This insert is the spring and the mount of a plastic gripper for ISO30 tool holders. From the axis of the disc that it is screwed to, x outward: M6 screws at x = 139, y = ±23; 5 mm dowels at x = 127.5, y = ±23; support underneath up to x = 149. Grippers repeat every 30°, and a hub and sensor target need the disc inside a radius of 84 mm. Two plastic jaws, 11 mm thick and reaching to x = 234, y = ±40, will be moulded on beyond x = 150. Each jaw must give 3.4 mm sideways at x = 219 when a holder snaps in, and press with roughly 20 N when it still stands 1 mm open. A 1.5 kg holder hangs at x = 209, and its place must repeat within 0.15 mm. We need 7,200 a year.

One flat stamping can be mount and spring together. I take C45, 4 mm thick, stamped and then hardened to a spring temper of about 42 HRC.

The tang lies on the disc. Between its halves run two leaves, 5 mm wide and 50 mm long, joined to it only at x = 100. Each gives 0.052 mm per newton at the jaw: 20 N at 1 mm and 65 N at 3.4 mm. The root then sees 65 × 119 / 16.7 = 460 MPa, less than half the yield. The disc props the leaves from below, but only up to x = 149. The tool's 15 N hangs 60 mm beyond that edge and bows the leaves up behind it: 15 × 60 × 49 / (4 × 210,000 × 53) = 0.001 rad, or 0.06 mm at the holder. With the bending beyond the edge the pocket sinks about 0.1 mm, the same each time for a given tool and within the 0.15 mm.

Beyond the disc, each leaf widens into an arm that stiffens its jaw out to x = 210. A 5 mm hole in the arm lets the plastic join through it.

One dowel has a 5.05 mm hole, the other a slot toward the first. Their play moves the pocket about 0.11 mm. Gaps and webs are about 5 mm or more, enough for punching 4 mm sheet.

CAD program (CadQuery, mm):

```python
"""Fork core. Spring-tempered. One dowel places it; the other, in a slot, aims it."""

import cadquery as cq

FORK_SCREW_R, FORK_DOWEL_R, FORK_HOLE_Y = 139, 127.5, 23
CORE_T, CORE_CORNER, CORE_SCREW_D, CORE_DOWEL_D, CORE_SLOT_L = 4, 2, 6.4, 5.05, 6
LEAF_X, LEAF_Y, LEAF_W = 100, 4.5, 5
CORE_SIDE = [(LEAF_X - 10, 22), (122, 31.5), (146, 31.5), (148.5, LEAF_Y + 2 * LEAF_W), (LEAF_X, LEAF_Y + 2 * LEAF_W),
             (LEAF_X, LEAF_Y + LEAF_W), (150.5, LEAF_Y + LEAF_W), (154, 13), (151.5, 31.5), (201, 36.5), (197, 27.5), (210.5, 30),
             (210.5, 24.5), (200, 23), (183, 14), (159.5, 10.5), (153.5, LEAF_Y), (LEAF_X, LEAF_Y)]
CORE_KEY, CORE_KEY_D = (165, 22), 5  # the plastic's two faces join through it


def pairs(xs, y):
    return [(x, side * y) for x in xs for side in (-1, 1)]


def both_sides(half):
    return [(x, -y) for x, y in half] + half[::-1]


FORK_SCREW_AT, FORK_DOWEL_AT = pairs([FORK_SCREW_R], FORK_HOLE_Y), pairs([FORK_DOWEL_R], FORK_HOLE_Y)

core = (
    cq.Workplane("XY")
    .workplane(offset=-CORE_T / 2)
    .polyline(both_sides(CORE_SIDE))
    .close()
    .extrude(CORE_T)
    .edges("|Z")
    .fillet(CORE_CORNER)
)

for points, d in ((FORK_SCREW_AT, CORE_SCREW_D), (FORK_DOWEL_AT[:1], CORE_DOWEL_D), (both_sides([CORE_KEY]), CORE_KEY_D)):
    core = core.faces(">Z").workplane(origin=(0, 0, 0)).pushPoints(points).hole(d)

core = (
    core.faces(">Z")
    .workplane(origin=(0, 0, 0))
    .pushPoints(FORK_DOWEL_AT[1:])
    .slot2D(CORE_SLOT_L, CORE_DOWEL_D, 90)
    .cutThruAll()
)

result = core
```
